A small plastic box on the back of the wrist gathers the air tubes of a therapy glove. Attach it to the glove.

- The box is 60 mm wide and 42 mm long. Datum: the middle of the face that lies against the glove; y points to the fingers.
- That face takes adhesive in a flat seat, 25.6 mm wide, which runs from y = -9.3 out through the front edge. The seat's floor lies 1 mm below the face's two sides. Four screw wells, 4.8 mm wide, open in those sides at x = ±24, y = -3.5 and 13, and must stay open.
- The glove's back is 2 mm neoprene. It can be sewn from the box's front edge, y = 21, up to y = 40.
- A tug on the hose pulls the box toward the forearm with 20 N.
- The box should lie close to the glove: 1.5 mm between them at most.
- Quantity: 20,000 a year.

Plastic can be glued but not sewn, and neoprene here is easier to sew than to glue, so a cloth tongue does both. It is 25 x 44 mm and 1 mm thick, die cut, with R2 corners that don't lift. The seat takes up its thickness, so the box lies right against the glove.

It runs from y = -9 to y = 35. About 30 mm lie on the box, some 750 mm² of adhesive, which sees 20 / 750 = 0.03 N/mm² in shear when the hose is tugged. The other 14 mm lie ahead of the box and take the stitches. The tug therefore pulls along the patch and does not peel it.

At 25 mm wide it leaves 9 mm to the nearest screw well on each side. Since only the front strip is sewn, the box can be swung away from the glove to reach its screws.

The model, in OpenSCAD:

```openscad
// Box patch. Its origin is the middle of the glued side, at y = 13 from the brief's datum, on the seat's floor; Z points to the glove.

$fn = 96;

PILE = 1;
BOX_PATCH = [25, 44];
radius = 2;

module oblong(size, radius) {
    offset(r = radius)
        square([size[0] - 2 * radius, size[1] - 2 * radius], center = true);
}

linear_extrude(height = PILE)
    oblong(BOX_PATCH, radius);
```
